- Holds a disc magnet, 3 x 1 mm and magnetised across, on the end of a servo's output shaft, so that a chip behind it can read the angle.
- Datum: the rear face of the shaft's ball bearing. The shaft's tail starts 0.1 mm behind it and is 0.95 mm long, 1.9 mm across, with a flat 0.6 mm from its axis.
- The tail must plug in without angular play and pull out by hand when the shaft is changed; the carrier stays behind.
- Room: a bore 4.9 mm across and 2.0 mm long, ending at a lip with a 3.8 mm hole. The magnet's rear face belongs 2.15 mm behind the datum, in that hole.
- Turns 60 degrees each way; no load but friction.
- 2,000 pieces a year.

The carrier must not disturb the magnet's field, must slide on metal, and must spring onto a flat. Acetal does all three, and moulding forms both sockets at once.

It is a disc 4.6 mm across and 1.85 mm long, which leaves 0.15 mm of float between bearing and lip. When the shaft is pulled out, the bearing holds the disc back, so it stays in the case; the lip, whose 3.8 mm hole is too small for it, takes the push when a shaft is plugged in.

The front socket copies the tail, but its flat lies 0.56 mm from the axis, not 0.6. That 0.04 mm of grip takes up the angular play and still lets go when the shaft is pulled. The socket is 1.05 mm deep, so the tail stops 0.1 mm short of the magnet.

The rear recess is 2.92 mm across, a press for the 3 mm magnet, and 0.8 mm deep, so the magnet stands 0.2 mm out into the lip's hole. Chamfers of 0.15 mm lead both parts in.

The part in build123d (millimetres):

```python
"""Magnet carrier. z = 0 is its front face, 0.1 mm behind the rear face of the bearing; the magnet lies toward -z."""

from collections import namedtuple
from build123d import *

EDGE = 0.1  # here the gap between the tail's end and the magnet
FACE = {"A": 0.5, "B": 0.5, "C": 0.7, "D": 1.2, "E": 1.6}
OUTPUT_FACE = 2.9
PIN_TIP = 0.15
END_PLAY = 0.03
SHIM_T = 0.1
SHIM_GAP = END_PLAY + SHIM_T  # thicker or thinner shims set each stack's end play
WHEEL_GAP = 0.3  # wheels that overlap stay 0.18 apart when their stacks float
SHAFT_PLAY = 0.1  # the output's end play, so that the case screws never preload its bearings
ROOF_AT = 1.2
WHEEL_AT = {"A": ROOF_AT + SHIM_GAP}
for before, after in ("AB", "BC", "CD"):
    WHEEL_AT[after] = WHEEL_AT[before] + FACE[before] + WHEEL_GAP
DECK_AT = WHEEL_AT["D"] + FACE["D"] + WHEEL_GAP
RECESS_AT = DECK_AT - SHIM_GAP
OUTPUT_GEAR_AT = RECESS_AT + 2 * SHAFT_PLAY
WHEEL_AT["E"] = OUTPUT_GEAR_AT + OUTPUT_FACE + 2 * SHAFT_PLAY
FLOOR_AT = WHEEL_AT["E"] + FACE["E"] + SHIM_GAP
Bearing = namedtuple("Bearing", "bore outside width ring")
REAR_BEARING = Bearing(2, 6, 2.3, 0.5)  # 692, static rating 99 N: a light press in the case, a slip fit on the shaft
REAR_BEARING_AT = FLOOR_AT
TAIL_D = 1.9
TAIL_FLAT = 0.6  # from the axis
TAIL_L = 0.95
TAIL_GRIP = 0.04  # the carrier's flat springs onto the tail's: no play, and about 10 N pull it off
MAGNET_D = 3
MAGNET_GRIP = 0.08
MAGNET_SUNK = 0.8
CARRIER_D = 4.6
CARRIER_AT = REAR_BEARING_AT + REAR_BEARING.width + SHAFT_PLAY
MAGNET_AT = CARRIER_AT + TAIL_L + EDGE
CENTRED_DOWN = (Align.CENTER, Align.CENTER, Align.MAX)


def behind(depth):
    return Plane.XY.offset(-depth)


def tail_outline(flat=TAIL_FLAT):
    with BuildSketch() as shape:
        Circle(TAIL_D / 2)
        with Locations((flat, 0)):
            Rectangle(TAIL_D, TAIL_D, align=(Align.MIN, Align.CENTER), mode=Mode.SUBTRACT)
    return shape.sketch


floor = MAGNET_AT - CARRIER_AT
with BuildPart() as carrier:
    Cylinder(CARRIER_D / 2, floor + MAGNET_SUNK, align=CENTRED_DOWN)
    extrude(tail_outline(TAIL_FLAT - TAIL_GRIP), amount=floor, dir=(0, 0, -1), mode=Mode.SUBTRACT)
    with Locations(behind(floor)):
        Cylinder((MAGNET_D - MAGNET_GRIP) / 2, MAGNET_SUNK, align=CENTRED_DOWN, mode=Mode.SUBTRACT)
    for end in carrier.faces().sort_by(Axis.Z)[0], carrier.faces().sort_by(Axis.Z)[-1]:
        chamfer(end.inner_wires()[0].edges(), PIN_TIP)

result = carrier.part
```
